Children pull this battery out of a drone by hand, and a landing must not throw it out. The piece is the upper half of its case. In mm: x from the middle, y back from the bay's stop, z from the bay's floor.
- Lower half: meets it at z 5.7, 28 wide, y 0.2 to 73.7. Its rim carries a step 0.4 high, 0.6 inside the outline, with a ridge to be welded.
- Bay: roof ribs at z 12.15. Above z 5.3 it is 37 wide from y 54.2 back, until two posts narrow it to 34.6 from y 70.15. The body ends at y 74.1.
- Cell below: 9 high, from z 1; swells. Two flat tabs pass forward to a board, through a wall at y 15.1 to 16.1, about 8 either side of the middle and at z 6.6.
- Board: 25 wide, y 1.6 to 14.8, top at z 5.95. It lies loose between rests in the corners of both halves.
- Socket on that board: 7.5 wide at x 6.4, top at z 9.95, faces forward.
- Pack: 28 g, landings at 20 g.
- Yearly: 100,000.

A landing pushes the pack with 0.028 x 9.81 x 20 = 5.5 N, so it needs a positive catch that fingers can release. Two sprung arms are moulded onto the case, in ABS that welds to the lower half.

Each arm is rooted beside the case and runs back along the bay's side. Its barb stands out 0.8 mm and catches 0.25 mm ahead of the post. The arm tapers from 2.2 to 1.4 mm, which spreads the bending. The ends reach 4.6 mm out of the body for finger and thumb.

A hollow handle between them stops each arm after 2.8 mm. By then the barb has moved about 1.2 mm and is free. Treated as a plain beam 21 mm long, the root strains by 1.5 x 2.2 x 2.8 / 21.2² = 2.1 % at the stop, high for ABS, so repeated use needs a test.

The roof is 1 mm thick and tops out at z 11.8, 0.35 mm under the ribs. The cell has 0.8 mm to swell. Slots in the bulkhead pass the tabs, and the front wall is open for the socket.

The part in CadQuery (millimetres):

```python
"""Battery lid. In this program the bay's stop is at y = -27.7 and the bay's floor at z = 13."""

import math
import cadquery as cq

WALL = 1.0
DRAFT = 1.0
FINE = 0.6
SHUT = 3.5
STACK = 0.3
TAIL = 46.4
BOARD_T = 0.8
CELL, CELL_ROOM = (25.0, 55.0, 9.0), 1.5  # a pouch may come 1 longer and 0.5 wider, and swells
PACK_HALF, PACK_FRONT, PACK_BACK, PACK_SEAM, PACK_TOP, PACK_WALL, PACK_NOSE = 14.0, -27.5, 46.0, 18.7, 24.8, 1.1, 0.9
STEP_W = 0.5
STEP_H = 0.4
BULKHEAD_Y = PACK_BACK - PACK_WALL - CELL[1] - CELL_ROOM  # the cell's side of the wall between cell and board
PACK_REST = (11.2, 1.0)
PACK_BOARD_Z = PACK_SEAM + STEP_H - BOARD_T - 0.15
TAB_SLOT = (6.0, 11.0, 1.0)
SOCKET = (7.5, 5.5, 4.0)
SOCKET_X = 6.4
LATCH_GAP, LATCH_T, LATCH_TIP, LATCH_H, LATCH_BARB = 1.0, 2.2, 1.4, 4.8, 0.8  # two tapering arms on the lid, pinched to pull the battery out
LATCH_FOOT, LATCH_ROOT, LATCH_CATCH, LATCH_END = 26.8, 29.8, 42.2, 51.0
LATCH_OUT = 17.3  # the arms lie against the bay's posts, so that the barbs catch with all their depth
LATCH_STOP = 2.8  # from each arm's end to the handle between them
LATCH_IN = PACK_HALF + LATCH_GAP
CONTACT_Z = PACK_BOARD_Z + BOARD_T + SOCKET[2] / 2


def rect(x0, x1, y0, y1):
    return [(x0, y0), (x1, y0), (x1, y1), (x0, y1)]


def both_sides(half):
    """A whole outline from its +x half."""
    return [*half, *((-x, y) for x, y in reversed(half))]


def inset(outline, by):
    """An anticlockwise outline with its edges moved inward."""
    lines = []
    for p, q in zip(outline, outline[1:] + outline[:1]):
        length = math.dist(p, q)
        nx, ny = (p[1] - q[1]) / length, (q[0] - p[0]) / length
        lines.append((nx, ny, nx * p[0] + ny * p[1] + by))
    return [((c * e - b * f) / (a * e - b * d), (a * f - c * d) / (a * e - b * d))
            for (a, b, c), (d, e, f) in zip(lines[-1:] + lines[:-1], lines)]


def block(outline, z0, z1, angle=DRAFT):
    """The outline at z0, drawn to z1 with that draft; a negative draft widens it."""
    drawn = inset(outline, abs(z1 - z0) * math.tan(math.radians(angle)))
    start = [cq.Vector(x, y, z0) for x, y in outline]
    end = [cq.Vector(x, y, z1) for x, y in drawn]
    sides = zip(start, start[1:] + start[:1], end[1:] + end[:1], end)
    faces = [cq.Face.makeFromWires(cq.Wire.makePolygon(list(points), close=True)) for points in (start, end, *sides)]
    return cq.Workplane(obj=cq.Solid.makeSolid(cq.Shell.makeShell(faces)))


def pack_plan(inside=0.0):
    """The case from above, or a line that far inside it."""
    return inset(both_sides([(PACK_HALF - PACK_NOSE, PACK_FRONT), (PACK_HALF, PACK_FRONT + PACK_NOSE), (PACK_HALF, PACK_BACK)]), inside)


def pack_half(z):
    """A half of the battery's case, from the weld seam to its floor or roof at z, with its share of the bulkhead and of the board's rests."""
    way, (rest_x, rest) = math.copysign(1, z - PACK_SEAM), PACK_REST
    half, front, back, inner = PACK_HALF - PACK_WALL + 0.3, PACK_FRONT + PACK_WALL, BULKHEAD_Y - WALL, z - way * WALL
    case = (
        block(pack_plan(), PACK_SEAM, z)
        .faces(">Z" if way > 0 else "<Z").edges().chamfer(0.35)
        .cut(block(pack_plan(PACK_WALL), PACK_SEAM, inner))
        .union(block(rect(-half, half, back, BULKHEAD_Y), PACK_SEAM + STEP_H, inner, -FINE))
    )
    for s in (1, -1):
        for y0, y1 in ((front - 0.1, front + rest), (back - rest, back + 0.1)):
            case = case.union(block(rect(*sorted((s * rest_x, s * half)), y0, y1), PACK_SEAM + STEP_H if way > 0 else PACK_BOARD_Z, inner, -FINE))
    return case


def socket_port(z0, z1):
    half = SOCKET[0] / 2 + 2 * STACK
    return block(rect(SOCKET_X - half, SOCKET_X + half, PACK_FRONT - 1, PACK_FRONT + PACK_WALL + 0.2), z0, z1, -SHUT)


def lid_port():
    return socket_port(CONTACT_Z + SOCKET[2] / 2 + STACK, PACK_SEAM)


case, top, step, root = PACK_HALF - 0.5, PACK_SEAM + LATCH_H, PACK_SEAM + STEP_H, LATCH_IN + LATCH_T
barb, tip = LATCH_OUT + LATCH_BARB, LATCH_OUT - LATCH_TIP
latch_arm = block([(case, LATCH_FOOT), (root - 1, LATCH_FOOT), (root, LATCH_FOOT + 1.2), (LATCH_OUT - 0.1, LATCH_CATCH - 3.3), (barb, LATCH_CATCH - 0.5), (barb, LATCH_CATCH),
                   (LATCH_OUT, LATCH_CATCH), (LATCH_OUT, TAIL + 0.6), (LATCH_OUT + 0.6, TAIL + 1.2), (LATCH_OUT + 0.6, LATCH_END), (tip, LATCH_END), (tip, PACK_BACK),
                   (LATCH_IN, LATCH_ROOT), (LATCH_IN - 0.3, LATCH_ROOT - 0.4), (PACK_HALF + 0.3, LATCH_ROOT - 0.4), (case, LATCH_ROOT + 0.6)], PACK_SEAM, top, FINE)

# it stops both arms when they are pinched
stop = tip - LATCH_STOP
handle = (
    block(rect(-stop, stop, PACK_BACK - 0.5, LATCH_END), PACK_SEAM, top)
    .cut(block(rect(WALL - stop, stop - WALL, PACK_BACK - 1, LATCH_END - WALL), PACK_SEAM, top, -FINE))
)

lid = (
    pack_half(PACK_TOP)
    .union(latch_arm)
    .union(latch_arm.mirror("YZ"))
    .union(handle)
    .cut(block(pack_plan(PACK_WALL - STEP_W - 0.05), PACK_SEAM, step, 0))
    .cut(lid_port())
)
for s in (1, -1):
    lid = lid.cut(block(rect(*sorted((s * TAB_SLOT[0], s * TAB_SLOT[1])), BULKHEAD_Y - WALL - 0.2, BULKHEAD_Y + 0.2), step, step + TAB_SLOT[2], 0))

result = lid
```
